The frame is the backbone of a pneumatic gripper: it holds two air cylinders below and the jaws' guide above. We need 500 a year. Take the centre between its feet as datum, x along the jaws' travel, z up.

- Cylinder caps, 8.6 mm across, seat on faces at x -19.3 (z 5.45) and x 19.3 (z 14.95). Each has an M3 stud 3.1 mm long. An air fitting with a 3 mm M3 stud enters in line from outside. Each cylinder pushes outward with 17.2 N.
- M3 screws: the customer's through in y at x ±22.5, z 10.2; the customer's and the housing's into the feet at x ±22.5, y ±7, 6.5 mm deep.
- Guide plate: underside at z 26.1, M2 screws at x ±7.5.
- Pulley axles at x ±22.5: spigots 3.92 mm, reaching down to z 19.8. Pulleys 17.5 mm across, lowest point z 22.8.
- Jaw arms run between the cylinder faces: above z 18.5 at y ±6.6 and beyond, below that across the middle too. Beside the beam they keep within x ±14.8. Their clamp screws, at z 23.2, reach in to y ±6.0.
- The housing's cavity is 20.1 mm wide.

Two studs share each port, 3.1 and 3.0 mm long, so the posts are 6.4 mm thick and tapped right through. The air passes through the same hole.

Posts and beam are one piece of 6061, milled from bar and anodised, so both posts come out at one height. The beam is 9.6 mm wide, which leaves 1.8 mm to each jaw arm. Its underside at z 19.9 clears the upper cap by 0.65 mm. At 2.4 mm thick it sees 17.2 x 15.7 / 9.2 = 29 MPa from the lower cylinder. Fillets of 3.5 mm join it to the posts; they begin at x ±15.8, 1 mm outside the arms' travel.

A central pad rises to z 26.1 and alone sets the guide's height. It is 25 mm long, so its ends stay 1.25 mm from the pulleys. It is as wide as the beam, which leaves 1.2 mm to the arms' clamp screws. The posts stop at z 22.3, 0.5 mm under the pulleys. Their 4 mm reamed seats leave the spigots 0.08 mm of play for bonding.

The model, in build123d:

```python
"""Frame. Origin: between the posts' feet. Heights named _Z count from the housing's underside, which lies FLOOR lower."""

import math
from build123d import *

M2 = 2.0
M3 = 3.0
M3_DRILL = 2.5
M3_CLEAR = 3.4
DRILL_POINT = 140
EDGE, LEAD_IN = 0.2, 0.3
REAM_STOCK, REAM_ROOM = 0.2, 0.6  # a reamed hole's pilot is so much smaller, and so much deeper
FACE_Z = 49.2
POST_PITCH, FOOT_PITCH = 45.0, 14.0
POST_X = POST_PITCH / 2
SIDE_HOLE_Z = FACE_Z - 36.5
CYLINDER_PITCH = 9.5
CLOSE_Z, OPEN_Z = SIDE_HOLE_Z - CYLINDER_PITCH / 2, SIDE_HOLE_Z + CYLINDER_PITCH / 2
PORTS = ((-1, CLOSE_Z), (1, OPEN_Z))  # end, height
HOUSING_SCREWS = [(-POST_X, FOOT_PITCH / 2), (POST_X, -FOOT_PITCH / 2)]
BOTTOM_MOUNTS = [(x, -y) for x, y in HOUSING_SCREWS]
FLOOR = 2.5
POST_T, POST_W, POST_TOP_Z = 6.4, 20.0, 24.8
POST_OUT = POST_X + POST_T / 2
BEAM_W, BEAM_Z, BEAM_R = 9.6, 22.4, 3.5
PAD_L, PLATE_Z = 25.0, 28.6
FOOT_THREAD, FOOT_DRILL = 6.5, 7.3
AXLE_SEAT, AXLE_SEAT_DEPTH = 4.0, 2.7
RAIL_PITCH = 15.0
ON_BASE = (Align.CENTER, Align.CENTER, Align.MIN)


def point_length(d, angle=DRILL_POINT):
    """The length of a drill's cone."""
    return d / 2 / math.tan(math.radians(angle / 2))


def turned(*profile):
    """A solid of revolution about z from (diameter, z) corners."""
    with BuildPart(mode=Mode.PRIVATE) as solid:
        with BuildSketch(Plane.XZ):
            with BuildLine():
                Polyline([(d / 2, z) for d, z in profile], close=True)
            make_face()
        revolve(axis=Axis.Z)
    return solid.part


def blind_hole(d, depth, pilot, pilot_depth, mouth=EDGE):
    """The room of a tapped or reamed hole below z = 0: chamfered mouth, full size, pilot drill and its point."""
    return turned((0, 0), (d + 2 * mouth, 0), (d, -mouth), (d, -depth), (pilot, -depth), (pilot, -pilot_depth),
                  (0, -pilot_depth - point_length(pilot)))


def end_plane(end, x, z):
    """A plane at height z that looks out of the gripper's -x or +x end."""
    return Plane((end * x, 0, z), x_dir=(0, end, 0), z_dir=(end, 0, 0))


def side_mouths(width, z):
    """Both mouths of both side mounting holes, on a body of that width."""
    return [Location((end * POST_X, side * width / 2, z), (-side * 90, 0, 0)) for end in (-1, 1) for side in (-1, 1)]


foot_hole = blind_hole(M3, FOOT_THREAD, M3_DRILL, FOOT_DRILL)
axle_seat = blind_hole(AXLE_SEAT, AXLE_SEAT_DEPTH, AXLE_SEAT - REAM_STOCK, AXLE_SEAT_DEPTH + REAM_ROOM, LEAD_IN)
with BuildPart() as frame:
    with BuildSketch():
        with GridLocations(POST_PITCH, 0, 2, 1):
            Rectangle(POST_T, POST_W)
    extrude(amount=BEAM_Z - FLOOR)
    chamfer(frame.edges().group_by(Axis.Z)[0], LEAD_IN)
    with BuildSketch(Plane.XY.offset(BEAM_Z - FLOOR)) as beam:
        with GridLocations(POST_PITCH, 0, 2, 1):
            Rectangle(POST_T, POST_W)
        Rectangle(POST_PITCH, BEAM_W)
        fillet(beam.vertices().sort_by_distance((0, 0, 0))[:4], BEAM_R)
    extrude(amount=POST_TOP_Z - BEAM_Z)
    with Locations((0, 0, POST_TOP_Z - FLOOR)):
        Box(PAD_L, BEAM_W, PLATE_Z - POST_TOP_Z, align=ON_BASE)
        with GridLocations(POST_PITCH, 0, 2, 1):
            add(axle_seat, mode=Mode.SUBTRACT)
        with GridLocations(RAIL_PITCH, 0, 2, 1):
            Hole(M2 / 2)  # M2 x 0.4 through, for the guide plate's screws
    with Locations(*[Location((x, y, 0), (180, 0, 0)) for x, y in HOUSING_SCREWS + BOTTOM_MOUNTS]):
        add(foot_hole, mode=Mode.SUBTRACT)
    with Locations(*side_mouths(POST_W, SIDE_HOLE_Z - FLOOR)):
        CounterSinkHole(M3_CLEAR / 2, M3_CLEAR / 2 + EDGE, POST_W, 90)
    with Locations(*[end_plane(end, POST_OUT, z - FLOOR) for end, z in PORTS]):
        CounterSinkHole(M3 / 2, (M3 + EDGE) / 2, POST_T, 90)  # M3 x 0.5 through: the fitting outside, the cylinder cap inside

result = frame.part
```
